The last gear of an extruder drive turns the filament's feed wheel, and the user also turns it by thumb when the motor is off.

Its shaft has a 5.02 mm seat and a 7.5 mm collar; call the collar's face zero. The driving pinion has 14 teeth of module 0.5, 20 degrees, shift +0.3, thinned by 0.03 mm, and runs from -0.5 to 3.8 mm. The axes are 17 mm apart. A fixed boss faces the gear at 3.2 mm. The housing's outer side, with a window in it, is 12.35 mm from the shaft's axis.

Required: a reduction of 54:14, 0.35 N m in both directions, and 0.03 to 0.1 mm of play in the mesh. 5,000 a year.

54 teeth of module 0.5 give the ratio. The pinion's shift of +0.3 is answered by -0.3 here, which keeps the axes at the standard 17 mm. Each gear is thinned by 0.03 mm, so the mesh has 0.06 mm of play.

The tips are 27.7 mm across, so the rim stands 1.5 mm out of the window. That is enough for a thumb, and no separate knob is needed.

At full motor torque the teeth carry 0.35 / 0.0135 = 26 N. A 3 mm face in 42CrMo4 is ample, and leaves 0.2 mm to the boss. The gear is turned, hobbed and blackened.

It is a plain disc with a 5 mm bore, pressed on with 0.02 mm of interference up to the collar. The collar sets its position, so it needs no hub.

CAD program (CadQuery, mm):

```python
"""Output gear."""

from math import acos, cos, pi, radians, sin, tan
import cadquery as cq

OUTPUT_GEAR = (0.5, 54, -0.3, 0.03)
OUTPUT_SHAFT_D = 5
GEAR_W = 3


def teeth(module, count, shift, thinning):
    """Outline of a 20 degree involute spur gear with a tooth on +X."""
    pitch, pressure = module * count / 2, radians(20)
    base, tip, root = pitch * cos(pressure), pitch + module * (1 + shift), pitch - module * (1.25 - shift)
    half = (module * (pi / 2 + 2 * shift * tan(pressure)) - thinning) / (2 * pitch) + tan(pressure) - pressure
    middle = 0.6 * root + 0.4 * tip

    def polar(r, angle):
        return (r * cos(angle), r * sin(angle))

    def flank(r, side, turn):
        roll = acos(base / r)
        return polar(r, turn + side * (half - tan(roll) + roll))

    outline = cq.Workplane("XY").moveTo(*flank(root, -1, 0))
    for k in range(count):
        turn, following = 2 * pi * k / count, 2 * pi * (k + 1) / count
        outline = (
            outline
            .threePointArc(flank(middle, -1, turn), flank(tip, -1, turn))
            .threePointArc(polar(tip, turn), flank(tip, 1, turn))
            .threePointArc(flank(middle, 1, turn), flank(root, 1, turn))
            .threePointArc(polar(root, (turn + following) / 2), flank(root, -1, following))
        )
    return outline.close()


gear = OUTPUT_GEAR
width = GEAR_W
bore = OUTPUT_SHAFT_D

wheel = teeth(*gear).extrude(width)
wheel = wheel.cut(cq.Workplane("XY").circle(bore / 2).extrude(width))

result = wheel
```
